The off switch of a cat toy sits inside its belly, too deep for a finger. This part carries the finger's push to it. Heights are from the belly's outer face, going inward.
- Outside: a recess 9 x 5 mm and 1 mm deep. In it is a slot 6 mm long and 3.6 mm wide, through to an inner face at 2.3 mm.
- Switch lever: 2 mm along the slot, 1.5 mm across, tip at 3.5 mm. It's centred on the slot at mid-travel and moves 1 mm each way.
- Switch body: face at 5.5 mm.
- Inside, beyond one end of the slot: a post, whose near side is 5.5 mm from the slot's middle.
- A fingernail must move it with about 2 N; a paw or the floor must not. Nothing may stand out of the belly.
- Hair must not get in through the slot at either end of travel.
- The part goes onto the switch before the belly closes under it.
- 100,000 a year.

Three jobs stack up along one short line: grip the lever, cover the slot, and offer something to push.

The cover is a plate 8.4 x 4.4 x 1 mm. Shifted 1 mm either way, it overlaps the end of a 6 mm slot by only 0.2 mm. That's too little: the switch's pins have 0.1 mm of play in their board, and the board has 0.1 mm on its peg, so any further error opens a slit for hair. A longer plate would strike the post. So the nub is only 2.4 mm long, and the belly's designer is asked to shorten the slot from 6 to 5.4 mm, which makes the overlap 0.5 mm. Above it, a socket 0.08 mm tighter than the lever is pressed on by hand and grips about 1.5 mm of it, past a 0.3 mm lead-in. The plate then runs only 0.1 mm above the belly's inner face, so the cap can't work its way off, and it needs no glue or clip.

Below, a nub of 2.4 x 2.6 mm passes through the shortened slot with 0.5 mm to spare all round. A nub 2.4 mm high would end level with the belly, but if the cap slips down the 0.1 mm under its plate, it would stand out by as much. So the nub is 2.2 mm high, and even then ends 0.1 mm inside. The bevel round its end is only 0.2 mm, so that the recess exposes 0.6 mm of upright side to a fingernail, while a flat paw or floor slides past.

ABS, injection moulded and parted under the plate, needs no side action.

CAD program (build123d, mm):

```python
"""Switch cap. A plate that covers the slot, with a socket above that is pressed home on the lever, and a nub below for the fingernail. The belly's inner face then keeps it on.

z = 0 is the plate's underside, 2.4 mm in from the belly's outer face. z points inward, y along the slot. BELLY_Z, CAP_Z and BOARD_Z are heights over the ground that the toy stands on.
"""

from build123d import *

BELLY_Z = 5.2
RIB = 1
DRAFT = 1
BOARD_Z = 15.2
SWITCH = (8.6, 4.4, 4.5)
SWITCH_LEVER = (2, 1.5, 2)
CAP_GRIP = 0.08
CAP_PLATE = (8.4, 4.4, 1)
CAP_NUB = (2.4, 2.6)  # along and across a slot of 5.4 x 3.6
CAP_Z = 7.5
LOW = (Align.CENTER, Align.CENTER, Align.MIN)


def block(xs, ys, z0, z1, corner=0, lean=DRAFT):
    """A block that has its full size at z0 and narrows with draft toward z1."""
    base = Plane((sum(xs) / 2, sum(ys) / 2, z0), (1, 0, 0), (0, 0, z1 - z0))
    size = abs(xs[1] - xs[0]), abs(ys[1] - ys[0])
    with BuildPart() as part:
        with BuildSketch(base):
            RectangleRounded(*size, corner) if corner else Rectangle(*size)
        extrude(amount=abs(z1 - z0))
        if lean:
            draft(part.faces().filter_by(Axis.Z, reverse=True), base, lean)
    return part.part


def about(middle, size):
    return middle - size / 2, middle + size / 2


(long, wide, deep), seat = SWITCH_LEVER, BOARD_Z - SWITCH[2] - SWITCH_LEVER[2] - CAP_Z - 0.1
top = seat + deep - 0.2
with BuildPart() as cap:
    add(block(about(0, CAP_PLATE[1]), about(0, CAP_PLATE[0]), 0, CAP_PLATE[2], 1))
    add(block(about(0, wide + 2 * RIB), about(0, long + 2 * RIB), CAP_PLATE[2], top, 0.5))
    add(block(about(0, CAP_NUB[1]), about(0, CAP_NUB[0]), 0, BELLY_Z - CAP_Z + 0.1, 0.5))  # stays inside the belly even when the plate rests on the inner face
    chamfer(cap.faces().sort_by(Axis.Z)[0].edges(), 0.2)
    with Locations((0, 0, seat)):
        Box(wide - CAP_GRIP, long - CAP_GRIP, deep, align=LOW, mode=Mode.SUBTRACT)
    chamfer(cap.faces().sort_by(Axis.Z)[-1].inner_wires()[0].edges(), 0.3)

result = cap.part
```
